- Turned by a handwheel, it moves a carton guide to and fro and holds it where it is left.
- Datum: its hand end. Distances run along the axis.
- Handwheel, 125 mm across, on the first 30 mm; a position display from 35 to 69 mm. Both have 16 mm bores.
- Plain bushes, 16 mm bore, at 69 to 75 and 665 to 671 mm. A collar and a chain sprocket, 16 mm bore, are clamped on between them by set screws.
- A plastic nut 40 mm long can't turn. Its near face travels from 870 to 960 mm.
- One turn must move the guide by 2 mm, as the display counts.
- Hand force up to 50 N at each side of the wheel. Hosed down nightly.
- 40 a year.

Everything on this spindle has a 16 mm bore, so bright bar of 16 mm needs no turning along its length. A standard M16 thread has a pitch of 2 mm, which is just what the display counts, and it is fine enough to hold the guide without a lock.

Two hands give 50 x 0.125 = 6 N m, about 13 MPa at the thread's root. Strength doesn't decide the steel; I choose 303 because it threads cleanly and stands the wash.

The bar is 990 mm long. The last 124 mm are threaded, from 866 mm on, just before the nut's nearest position. At the far end of travel 30 of the nut's 40 mm are still on the thread. The hand end has a 1 mm chamfer and the threaded end 1.5 mm, so that the nut starts easily.

CAD program (CadQuery, mm):

```python
"""Adjuster spindle."""

import cadquery as cq

ADJUST_D = 16
ADJUST_Y = (140, 1130)

ADJUST_L = ADJUST_Y[1] - ADJUST_Y[0]


def adjuster_profile(length):
    return [(0, 0), (ADJUST_D / 2 - 1, 0), (ADJUST_D / 2, 1), (ADJUST_D / 2, length - 1.5), (ADJUST_D / 2 - 1.5, length), (0, length)]


length = ADJUST_L

result = (
    cq.Workplane("XZ")
    .polyline(adjuster_profile(length))
    .close()
    .revolve(360, (0, 0, 0), (0, 1, 0))
)
```
